A small plastic cover closes the cable window in the side of a motor on a guided vehicle. The joint between them must keep out dust and washing spray. Datum: the middle of the cover's foot.
- Cover: foot 17 × 29 mm, corners R1.5. It is hollow, with a wall 1.5 mm thick at the foot. Two diagonally opposite corners are solid, from 8.5 mm off the middle along the 29 mm outward.
- One long wall has a cable opening, 14 mm wide and 8.2 mm high from the foot. A silicone bush, 8.6 mm high before it is squeezed, fills it and stands on the gasket. Its flange behind the wall, 9.2 mm high under a roof of the same height, reaches 2.8 mm in from the wall's outer face.
- Window in the flat metal side: 11 × 13 mm, corners R3.5, centred. Plugs are passed through it, so it must stay clear.
- A screw seat in the metal, open to this side, leaves one corner of the foot without backing: 1.8 mm along the 17 mm and 3.6 mm along the 29 mm. Either way round, a solid corner of the cover lies over it.
- Two M3 screws, 11 mm to each side of the middle along the 29 mm. Each runs in a brass sleeve, 4 mm across, that stops the cover 0.8 mm above the metal.
- The cover may be fitted either way round.
- Oil mist and grease are possible.
- 1,000 a year.

The sleeves fix the gap at 0.8 mm, so thickness is the real choice. A 1 mm sheet is squeezed by a fifth under the plastic foot, enough to seal without bulging far into the window, and the screws cannot crush it further. Under the cable bush it is squeezed less, for the bush gives too: 9.6 mm of rubber in 9 mm of room is about 6%, if both are equally soft. That is the joint's weakest stretch, and the one to watch when a first module is sprayed.

I take NBR for the oil and cut it from strip on a steel-rule die. The outline follows the cover's foot and the opening follows the window, which leaves a band 3 mm wide along the long sides. The cover's wall presses the outer 1.5 mm of it. The bush covers 2.8 mm, but its 6% holds only under the wall, on the same 1.5 mm: at the flange behind, 10.2 mm of rubber stands in 10 mm of room, which is about 2% and hardly counts as a seal. At the screw seat one corner of the gasket has no metal behind it, but the cover's solid corner still presses 2.4 mm of rubber onto the metal between the seat and the cover's hollow. The screw holes are 4.1 mm, close round the sleeves, so that these also locate the gasket. About 1.4 mm of rubber remains outside each hole and 2.4 mm between hole and window. The shape is the same after half a turn, so it cannot be put in wrongly.

CAD program (build123d, mm):

```python
"""Gasket, drawn before it is squeezed. The origin is in the metal's face, under the middle of the cover's foot; x runs along the 17 mm, z toward the cover."""

import math
from build123d import *

WINDOW_L, WINDOW_W, WINDOW_R = 11, 13, 3.5  # the inner plugs pass through it
TERMINAL_L = 17
TERMINAL_W = 29
TERMINAL_R = 1
TERMINAL_SPAN = 22
GASKET_T = 1
LIMITER_HOLE = 4.1


def polar(radius, angle):
    return radius * math.cos(math.radians(angle)), radius * math.sin(math.radians(angle))


def around(pcd, first, count):
    return [polar(pcd / 2, first + k * 360 / count) for k in range(count)]


TERMINAL_HOLES = around(TERMINAL_SPAN, 90, 2)

with BuildPart() as gasket:
    with BuildSketch():
        RectangleRounded(TERMINAL_L, TERMINAL_W, TERMINAL_R + 0.5)
        RectangleRounded(WINDOW_L, WINDOW_W, WINDOW_R, mode=Mode.SUBTRACT)
        with Locations(*TERMINAL_HOLES):
            Circle(LIMITER_HOLE / 2, mode=Mode.SUBTRACT)
    extrude(amount=GASKET_T)

result = gasket.part
```
